Outdoors under a survey drone's wing, a servo moves the elevon through this link, which must push and pull with up to 56 N when the servo stalls at the end of its travel. It joins the servo's arm to the elevon's horn: both are plates 2 mm thick that lie in one plane, each with a 2.1 mm hole, 62 mm apart, and it has to turn freely in both. Each aircraft has two, so we need 400 a year.

A bent wire is the whole link: its ends are the pivots, so there are no separate joints to buy or to work loose. Wire of 2 mm fits the 2.1 mm holes with just enough play to turn. Stainless steel stands the rain.

Both ends turn down by 90°, 62 mm apart. The bends have a centreline radius of 3 mm. The rod runs 4 mm above the plates' middle, so each leg is straight from the plate's top face on, and no bend enters a hole. The legs go 4 mm past the far face, which is room for a small locknut. On plain legs no nut would hold, and the link could drop out in flight. So the last 4 mm of each leg has an M2 thread, chamfered 0.25 mm at its end, for an M2 locknut that stops just short of the plate and leaves the leg free to turn. The thread's run-out ends at the plate's far face, so the hole turns on plain wire.

The offset costs bending: 56 x 4 = 224 N mm on a section modulus of 0.785 mm³, about 285 MPa, and 18 more from the direct load. Soft 304 would yield, so the wire must be cold-drawn. Buckling is far off, at π² x 193,000 x 0.785 / 62² = 390 N.

The model, in CadQuery:

```python
"""Pushrod. Its legs point down z, through the arm at x = 0 and through the horn."""

import cadquery as cq

ROD_D = 2
ROD_LEG = 9
ROD_BEND = 3
ROD_OFF = 4
ROD_LONG = 62  # between the pins of servo arm and horn

end = ROD_OFF - ROD_LEG
path = (
    cq.Workplane("XZ")
    .moveTo(0, end)
    .lineTo(0, ROD_OFF - ROD_BEND)
    .tangentArcPoint((ROD_BEND, ROD_BEND))
    .lineTo(ROD_LONG - ROD_BEND, ROD_OFF)
    .tangentArcPoint((ROD_BEND, -ROD_BEND))
    .lineTo(ROD_LONG, end)
)
rod = (
    cq.Workplane("XY", origin=(0, 0, end))
    .circle(ROD_D / 2)
    .sweep(path)
    .edges("<Z")
    .chamfer(0.25)  # M2 on the last 4 mm of each leg, run-out included; drawn at its full diameter
)

result = rod
```
